- Backbone of a 2-tonne hand cable puller: joins the anchor swivel, the drum and the fixed end of the cable.
- Datum: drum axle, x toward the nose, z along the axle.
- Three M8 bolts at x = −70, 0 and 70, each in a 12 mm sleeve 50 mm long that stands between the frame's sides. A pawl on the rear one pushes it toward the tail with 5.9 kN.
- A lever fork 49.4 mm wide swings between the sides.
- An M8 bolt at x = 128 holds a cable guide astride the nose.
- An 8.5 mm pin at x = 158 holds the eye of a 4.8 mm cable: 9.8 kN.
- Tail: an 18 mm swivel shank on the x axis pulls with 19.6 kN. Its 26 mm head bears inside through an 11 mm saddle shaped to suit. Keep 15 mm clear round its eye, at x = −131.5.
- A 1.6 mm spring leg hooks into the +z side near (−87, 3).
- Mud, rain, salt. 100,000 a year.

The full pull enters at the tail, so I want no joint there. One C45 strap, 30 × 3.5 mm, is pierced, blanked and folded into a hairpin, then hardened and zinc plated. The swivel passes through the end wall in an 18.5 mm hole, and 30 degree shoulders lead from the wall to the sides, 50 mm apart to suit the sleeves. At a bolt hole the two sides keep 151 mm², so the pull and the pawl's thrust, 25.5 kN together, give about 170 MPa.

Past the front bolt both sides crank in at 45 degrees until they almost touch, which gives the guide a solid nose to straddle. They then open to 6 mm, enough for the 4.8 mm cable eye and still a short span for its pin. The crank sees up to about 820 MPa in bending, which is why the strap is hardened. Every bend has a 6 mm inside radius, nearly two thicknesses. The nose corners are cut back 8 mm, and an 8 × 5.5 mm slot takes the spring leg.

The part in FreeCAD (millimetres):

```python
"""Frame."""

import FreeCAD as App
import Part
from FreeCAD import Vector
from math import copysign, radians, tan


def mirrored(half):
    """Corners above the x axis, and the same back again below it."""
    return [*half, *[(x, -y) for x, y in reversed(half)]]


BOLT_HOLE = 8.4
STRAP_W, STRAP_T, STRAP_R, INSIDE = 30, 3.5, 6, 25
BOLT_PITCH, TAIL_X, SHOULDER_X, CRANK_X, GUIDE_X, JOGGLE_X, NOSE_PIN_X, NOSE_X = 70, -115.5, -97.5, 89, 128, 138.5, 158, 172
SHOULDER, CRANK, JOGGLE = 30, 45, 22  # degrees
WAIST_GAP, NOSE_GAP, NOSE_CLIP = 0.1, 6, 8
SIDE_Z, WAIST_Z, NOSE_Z = INSIDE + STRAP_T / 2, (WAIST_GAP + STRAP_T) / 2, (NOSE_GAP + STRAP_T) / 2
WALL_X = TAIL_X + STRAP_T / 2
WALL_Z = SIDE_Z - (SHOULDER_X - WALL_X) * tan(radians(SHOULDER))
FRAME_FOLD = mirrored([(NOSE_X, NOSE_Z), (JOGGLE_X + (NOSE_Z - WAIST_Z) / tan(radians(JOGGLE)), NOSE_Z), (JOGGLE_X, WAIST_Z),
                       (CRANK_X + (SIDE_Z - WAIST_Z) / tan(radians(CRANK)), WAIST_Z), (CRANK_X, SIDE_Z), (SHOULDER_X, SIDE_Z), (WALL_X, WALL_Z)])
BOLT_XS = (-BOLT_PITCH, 0, BOLT_PITCH)
SPRING_SLOT_X, SPRING_SLOT_L, SPRING_SLOT_W, SPRING_SLOT_TURN = -87.5, 8, 5.5, 60
SWIVEL_HOLE = 18.5
SMALL_PIN = 8.5
PIN_PLAY = 0.3


def folded(corners, thickness, radius):
    """The section of a strip, bent to one inside radius at every corner."""
    points = [Vector(x, 0, z) for x, z in corners]
    runs = [(b - a).normalize() for a, b in zip(points, points[1:])]
    normals = [Vector(-run.z, 0, run.x) for run in runs]
    r = radius + thickness / 2

    # Start, middle and end of each bend on the centre line, with the normals there
    bends = []
    for i, corner in enumerate(points[1:-1]):
        before, after = runs[i], runs[i + 1]
        setback = r * tan(before.getAngle(after) / 2)
        to_centre = copysign(r, after.cross(before).y)
        start, end = corner - before * setback, corner + after * setback
        normal = (normals[i] + normals[i + 1]).normalize()
        middle = start + normals[i] * to_centre - normal * to_centre
        bends.append([(start, normals[i]), (middle, normal), (end, normals[i + 1])])

    def at(place, offset):
        point, normal = place
        return point + normal * offset

    half = thickness / 2
    first, last = (points[0], normals[0]), (points[-1], normals[-1])

    def side(offset):
        edges = []
        here = at(first, offset)
        for bend in bends:
            start, middle, end = [at(place, offset) for place in bend]
            edges.append(Part.LineSegment(here, start).toShape())
            edges.append(Part.Arc(start, middle, end).toShape())
            here = end
        edges.append(Part.LineSegment(here, at(last, offset)).toShape())
        return edges

    last_end = Part.LineSegment(at(last, half), at(last, -half)).toShape()
    first_end = Part.LineSegment(at(first, -half), at(first, half)).toShape()
    return Part.Face(Part.Wire([*side(half), last_end, *reversed(side(-half)), first_end]))


def slot(length, width, height):
    """A slot along x, centred on the origin, with its length over the round ends."""
    r = width / 2
    h = length / 2 - r
    outline = Part.Wire([
        Part.LineSegment(Vector(-h, -r, 0), Vector(h, -r, 0)).toShape(),
        Part.Arc(Vector(h, -r, 0), Vector(h + r, 0, 0), Vector(h, r, 0)).toShape(),
        Part.LineSegment(Vector(h, r, 0), Vector(-h, r, 0)).toShape(),
        Part.Arc(Vector(-h, r, 0), Vector(-h - r, 0, 0), Vector(-h, -r, 0)).toShape(),
    ])
    return Part.Face(outline).extrude(Vector(0, 0, height))


section = folded(FRAME_FOLD, STRAP_T, STRAP_R)
section.translate(Vector(0, -STRAP_W / 2, 0))
frame = section.extrude(Vector(0, STRAP_W, 0))
nose_corners = [
    edge for edge in frame.Edges
    if edge.CenterOfMass.x > NOSE_X - 0.01 and edge.BoundBox.ZLength > edge.BoundBox.YLength
]
frame = frame.makeChamfer(NOSE_CLIP, nose_corners)

reach = INSIDE + 2 * STRAP_T
bolt_holes = [
    Part.makeCylinder(BOLT_HOLE / 2, 2 * reach, Vector(x, 0, -reach))
    for x in (*BOLT_XS, GUIDE_X)
]
nose_pin_hole = Part.makeCylinder((SMALL_PIN + PIN_PLAY) / 2, 2 * reach, Vector(NOSE_PIN_X, 0, -reach))
spring_slot = slot(SPRING_SLOT_L, SPRING_SLOT_W, STRAP_T)
spring_slot.Placement = App.Placement(
    Vector(SPRING_SLOT_X, 0, INSIDE), App.Rotation(Vector(0, 0, 1), SPRING_SLOT_TURN)
)
swivel_hole = Part.makeCylinder(SWIVEL_HOLE / 2, STRAP_T, Vector(TAIL_X, 0, 0), Vector(1, 0, 0))

result = frame.cut([*bolt_holes, nose_pin_hole, spring_slot, swivel_hole])
Part.show(result)
```
